Parents open the belly of this toy helicopter's tail boom for every charge, with a screwdriver, and no small piece may come away. With x forward and z up from the floor below the side rotors, the opening's edge runs from (-47, 47.6) through (-14, 44.4) to (-3.9, 38.5), between flanks that measure 15 mm over their outsides at x = -41 and 27 mm at x = -4; ahead is a 1 mm wall at x = -4 with a notch 3.9 mm wide and its floor at z = 37.85, and behind, in a boss that ends at z = 45.6, is an M2 nut with its lower face at (-47.6, 46.9), its axis running 15 degrees aft on the way down. Its screw is M2 x 10, with a 3.5 mm head and the first 7 mm of its shank waisted to 1.4 mm. Inside go a 9 g cell, 33 x 8 x 17 mm, from x = -43.5 with its underside at z = 39.6, and a plug pair 6.2 mm high lying across at x = -6.3 with its centre at z = 46.5; below, a landing strut with a flat top 5 mm wide at z = 36.8 takes 1.4 mm screws at x = -7.6 and -19 and has a pocket 5.7 x 1.6 mm at x = -13.3, and passes on falls of 1.3 J.

Only one fastening should need a tool, so the front end hooks and the rear end is screwed. A tongue 3.6 mm wide lies over the notch's floor. The screw, on the nut's leaning axis, pulls the door up and forward and so draws the tongue in.

To keep the screw in the door, it passes a 1 mm web with a hole only 1.6 mm wide. The M2 thread is wound through once, and its waisted shank then runs free. A hollow above the web gives the thread room when it is backed out.

The door is an ABS shell with a 1 mm wall, drawn straight up and down. A keel 5 mm wide and 1.5 mm thick seats the strut, with half-sunk screw heads and a 5.5 x 1.4 mm tenon that keeps it in line.

Two cross ribs leave 8.9 mm for the 8 mm cell, so the pouch can swell. Two low rails carry a foam pad beneath it, and four short ribs hold the plugs at z = 43.4.

The part in build123d (millimetres):

```python
"""Battery door."""

import math
from functools import cache
from itertools import accumulate
from build123d import *

WALL = 0.9  # the least that ABS fills
DRAFT, WALL_DRAFT = 1, 0.6  # the smaller on tall free walls and in screw holes
FAR = 150
SUB, COMMON = Mode.SUBTRACT, Mode.INTERSECT
SIDE_Z = 21
TAIL_Z = 47.6
HEAD_D = 2.7
CLEAR_D = 1.8
DOOR_HEAD = (3.5, 1.3)
DOOR_SCREW_X, DOOR_SEAT, DOOR_SCREW_LEAN = -49.7, 39.2, 15
DOOR_AXIS = Location((DOOR_SCREW_X, 0, DOOR_SEAT), (0, DOOR_SCREW_LEAN, 0))
KEEPER_T = 1
KEEPER_HOLE = (1.9, 1.6)
THREAD_ROOM = 2.4
SOLE_Z, CREASE_Z, ROOF_Z, FAN_X = 8, 40, 60.5, 62
HULL = [(-66, 28, 1, 9.5), (-60.5, 21.5, 1, 10), (-56, 15, 1, 8), (-52.5, 10.8, 1, 5.3), (-48, 8.8, 1, 3.7), (-41, 8.7, 1, 3.1), (-30, 9.7, 1, 2.8),
        (-16, 11.4, 1, 2.8), (-4, 13.3, 1.5, 3.3), (5, 15.2, 1.8, 4.3), (14, 18, 2.3, 5.3), (23, 21.2, 3.2, 6.3), (32, 24.2, 4.2, 7.3), (41, 26.2, 4.4, 7.5),
        (50, 27.7, 3.6, 7), (60, 29, 2.6, 7), (69, 29.8, 2, 7), (77, 28.4, 1.7, 7), (84, 24.8, 1.5, 7), (90.5, 20, 1.4, 7), (94, 13, 1.3, 7), (95.2, 0, 1.2, 7)]
DECK_Y = 36
BOOM_EDGE = [(-47, TAIL_Z), (-14, 44.4), (-7, 42.8), (-3.9, 38.5)]
CABIN_BACK = -3.4
NOSE_EDGE = [(38, SIDE_Z), (48, 18.2), (60, 15.4), (75, 12.4), (86, 10.7), (100, 10.2)]
DOOR = [(-2, 50, 12.9, -2, 37, 1.1, 1.03), (-14, 50, 11.1, -14, 37, 1.05, 1.03), (-26, 50, 9.3, -26, 37, 1.05, 1.02), (-37, 50, 8, -37, 37, 1.05, 1.02),
        (-43, 50, 7.5, -45, 37.2, 1.05, 1.02), (-45.5, 50.3, 7.4, -51, 38.9, 1.05, 1.02), (-47, 50.8, 7.4, -54.3, 43, 1.05, 1.02), (-47.8, 51.5, 7.4, -55.8, 49, 1.05, 1.02)]
DOOR_WALL, DOOR_FRONT, DOOR_BOSS_TOP, HEAD_RECESS_D = 1, -4.6, 45.6, 4
KEEL_W, KEEL_FOOT, KEEL_TOP, KEEL_BACK = 5, 36.8, 38.3, -42
TONGUE_W, TONGUE_L, CRADLE_X, CRADLE_T, CRADLE_TOP = 3.6, 1.6, (-39.5, -15), 1.2, 48.5
SADDLE_X, SADDLE_Y = (-8.3, -4.9), (2.4, 5.2)  # the mated battery plugs lie on two ribs each
STRUT_TOP_BAR = (-23.6, -4.6, 33.6)
STRUT_BUTTON_X = -19
STRUT_SCREWS, STRUT_SEAT, TENON = (-7.6, STRUT_BUTTON_X), KEEL_FOOT + WALL, (5.5, 1.4, 2)
TENON_X = sum(STRUT_SCREWS) / 2
FIT = 0.15
CELL_SIZE = (33, 8, 17)
CELL_Z = 39.6
PAD_SIZE = (22, 5, 1)
PAD_X = -27.4
PAD_Z = 38.9  # the pad lies on two rails, and covers the head of the strut's rear screw
CELL_PLAY = 0.45
CELL_SOCKET = (6.5, 6.2, 3.2)
CELL_SOCKET_AT = (-6.3, -0.9, 46.5)


def lean(height, angle=DRAFT):
    return abs(height) * math.tan(math.radians(angle))


def pin(at, d, z0, z1, draft=DRAFT):
    """A round boss or hole, d across at z0, that widens toward z1."""
    base = Plane((*at, z0), z_dir=(0, 0, z1 - z0))
    return Solid.make_cone(d / 2, d / 2 + math.copysign(lean(z1 - z0, draft), draft), abs(z1 - z0), base) if draft else Solid.make_cylinder(d / 2, abs(z1 - z0), base)


def brick(x0, x1, y0, y1, z0, z1, draft=0):
    """A block with these sizes at z0, that widens toward z1."""
    more = math.copysign(lean(z1 - z0, draft), draft)
    levels = [[(x0 - g, y0 - g, z), (x1 + g, y0 - g, z), (x1 + g, y1 + g, z), (x0 - g, y1 + g, z)] for z, g in ((z0, 0), (z1, more))]
    sides = [[levels[0][k - 1], levels[0][k], levels[1][k], levels[1][k - 1]] for k in range(4)]
    return Solid(Shell([Face(Wire.make_polygon(corners)) for corners in levels + sides]))


def oblong(x0, x1, width, z0, z1, draft=0):
    """A round-ended hole or boss on the centre line, with these sizes at z0, that widens toward z1."""
    with BuildPart() as hole:
        for z, more in ((z0, 0), (z1, 2 * math.copysign(lean(z1 - z0, draft), draft))):
            with BuildSketch(Plane(((x0 + x1) / 2, 0, z))):
                SlotOverall(x1 - x0 + more, width + more)
        loft(ruled=True)
    return hole.part


def up_the_screw(distance):
    """All that lies further than this along the door's screw from its head's seat."""
    return DOOR_AXIS * brick(-20, 20, -20, 20, distance, distance + 30)


def screw_x(z):
    return DOOR_SCREW_X + lean(z - DOOR_SEAT, DOOR_SCREW_LEAN)


def shifted(points, by):
    """A line of points moved to its right."""
    ways = [(Vector(*points[min(k + 1, len(points) - 1)]) - Vector(*points[max(k - 1, 0)])).normalized() for k in range(len(points))]
    return [(x + by * way.Y, y - by * way.X) for (x, y), way in zip(points, ways)]


def round_the_nose(half):
    return [*half, *[(x, -y) for x, y in half[-2::-1]]]


def outline(half, z, inset=0, pace=None):
    """A smooth plan outline through the left half's points, closed straight across its rear."""
    points, guide = shifted(round_the_nose(half), inset), round_the_nose(pace or half)
    steps = [0, *accumulate(math.dist(a, b) for a, b in zip(guide, guide[1:]))]
    curve = Edge.make_spline([(x, y, z) for x, y in points], parameters=steps)
    return Wire([curve, Edge.make_line(curve @ 1, curve @ 0)])


def arch(row, crown, inset):
    """One section of the door."""
    xb, zb, half, _, _, top, flank = row
    base, rise, half = Vector(xb, 0, zb), Vector(crown[0] - xb, 0, crown[1] - zb), half - inset * 1.1
    left = [base + rise * h + Vector(0, half * w, 0) for w, h in ((1, 0), (flank, 0.55), (top, 1.325))]
    points = [*left, *[Vector(p.X, -p.Y, p.Z) for p in left[::-1]]]
    return Wire([Edge.make_bezier(*points), Edge.make_line(points[-1], points[0])])


def eased(rows, count=26):
    """More rows, on smooth curves through the given ones."""
    ends = [[2 * a - b for a, b in zip(*pair)] for pair in (rows[:2], rows[:-3:-1])]
    padded, split = [ends[0], *rows, ends[1]], math.ceil(count / (len(rows) - 1))
    between = lambda t, a, b, c, d: b + t * (c - a + t * (2 * a - 5 * b + 4 * c - d + t * (3 * b - a - 3 * c + d))) / 2
    return [[between(k / split, *four) for four in zip(*padded[i:i + 4])] for i in range(len(rows) - 1) for k in range(split)] + [rows[-1]]


def dome(rows, inset=0):
    rows = eased(rows)
    return Solid.make_loft([arch(row, crown, inset) for row, crown in zip(rows, shifted([row[3:5] for row in rows], inset))])


@cache
def hull(inset=0):
    """The fuselage's flanks, with the crease between their two slopes."""
    crease = [row[:2] for row in HULL]
    ways = [Vector(max(x - FAN_X, 0), y).normalized() for x, y in crease]
    sole = [(x + way.X * flare, y + way.Y * flare) for (x, y, flare, _), way in zip(HULL, ways)]
    roof = [(x - way.X * tumble, y - way.Y * tumble) for (x, y, _, tumble), way in zip(HULL, ways)]
    return Solid.make_loft([outline(half, z, inset, crease) for half, z in ((sole, SOLE_Z), (crease, CREASE_Z), (roof, ROOF_Z))], True)


@cache
def under_edge(lift=0):
    """All below the fuselage's lower edge."""
    with BuildPart() as below:
        with BuildSketch(Plane.XZ):
            with BuildLine():
                Polyline((NOSE_EDGE[-1]), (NOSE_EDGE[-1][0], -20), (-FAR, -20), (-FAR, TAIL_Z), *BOOM_EDGE[:2])
                Spline(*BOOM_EDGE[1:], tangents=[Vector(*BOOM_EDGE[1]) - Vector(*BOOM_EDGE[0]), (0.15, -1)])
                Polyline(BOOM_EDGE[-1], (CABIN_BACK, SIDE_Z), NOSE_EDGE[0])
                Spline(*NOSE_EDGE)
            make_face()
        extrude(amount=FAR, both=True)
    return below.part.solid().translate((lift, 0, lift))


def twins(shape):
    return [shape, shape.mirror(Plane.XZ)]


def tenon(play, z0, z1):
    """Sets the strut in line between its screws."""
    return brick(TENON_X - (TENON[0] + play) / 2, TENON_X + (TENON[0] + play) / 2, -(TENON[1] + play) / 2, (TENON[1] + play) / 2, z0, z1, DRAFT)


def head_recess(grow=0):
    centre = (DOOR_AXIS * Pos(0, 0, -DOOR_HEAD[1] / 2)).position.X
    return pin((centre, 0), HEAD_RECESS_D + 2 * grow, DOOR_SEAT + 2, KEEL_FOOT - 1) - up_the_screw(grow)


def thread_room(wall, z0, z1):
    """Where the screw's thread lies when it is backed out."""
    return oblong(screw_x(DOOR_SEAT + KEEPER_T) - THREAD_ROOM / 2 - wall, screw_x(DOOR_BOSS_TOP) + THREAD_ROOM / 2 + wall, THREAD_ROOM + 2 * wall, z0, z1, WALL_DRAFT)


@cache
def make_battery_door():
    """The belly of the boom. It hooks over the wall ahead of it and is held by one screw."""
    with BuildPart() as inside:
        for x in CRADLE_X:
            add(brick(x - CRADLE_T / 2, x + CRADLE_T / 2, -DECK_Y, DECK_Y, CRADLE_TOP, KEEL_FOOT, WALL_DRAFT))
        add(brick(-FAR, 0, -CELL_SIZE[1] / 2 - CELL_PLAY, CELL_SIZE[1] / 2 + CELL_PLAY, CELL_Z - 0.6, ROOF_Z, DRAFT), mode=SUB)
        for y in SADDLE_Y:
            add(twins(brick(*SADDLE_X, y - CRADLE_T / 2, y + CRADLE_T / 2, CELL_SOCKET_AT[2] - CELL_SOCKET[1] / 2, KEEL_FOOT, WALL_DRAFT)))
        add([thread_room(WALL + 0.2, DOOR_BOSS_TOP, KEEL_FOOT), head_recess(KEEPER_T)])
        add(dome(DOOR, WALL / 2), mode=COMMON)
        add(hull(WALL + 2 * FIT) + under_edge(-2 * FIT), mode=COMMON)
    with BuildPart() as door:
        add(dome(DOOR))
        add(under_edge() & brick(-FAR, DOOR_FRONT - 0.1, -FAR, FAR, KEEL_FOOT, FAR, WALL_DRAFT), mode=COMMON)
        add(dome(DOOR, DOOR_WALL), mode=SUB)
        add(inside.part)
        add(brick(KEEL_BACK, STRUT_TOP_BAR[0] + 1, -KEEL_W / 2, KEEL_W / 2, KEEL_TOP - 0.7, KEEL_TOP))
        add(brick(STRUT_TOP_BAR[0], DOOR_FRONT, -KEEL_W / 2, KEEL_W / 2, KEEL_FOOT, KEEL_TOP))
        add(brick(DOOR_FRONT - 1.3, DOOR_FRONT + TONGUE_L, -TONGUE_W / 2, TONGUE_W / 2, KEEL_TOP - 0.2, KEEL_TOP + WALL))
        add(twins(brick(PAD_X - PAD_SIZE[0] / 2, PAD_X + PAD_SIZE[0] / 2, KEEL_W / 2 - WALL, KEEL_W / 2, KEEL_TOP, PAD_Z)))
        add([head_recess(), thread_room(0, DOOR_SEAT, CRADLE_TOP) & up_the_screw(KEEPER_T)], mode=SUB)
        middle = screw_x(DOOR_SEAT + KEEPER_T / 2)
        add(oblong(middle - KEEPER_HOLE[0] / 2, middle + KEEPER_HOLE[0] / 2, KEEPER_HOLE[1], KEEL_FOOT, DOOR_BOSS_TOP), mode=SUB)
        for x in STRUT_SCREWS:  # the heads lie half sunk, below the cradles and the pad
            add([pin((x, 0), CLEAR_D, KEEL_FOOT - 1, KEEL_TOP, 0), pin((x, 0), HEAD_D + 0.3, STRUT_SEAT, CELL_Z)], mode=SUB)
        add(tenon(0, KEEL_FOOT - TENON[2], KEEL_FOOT + 0.5))
    return door.part


result = make_battery_door()
```
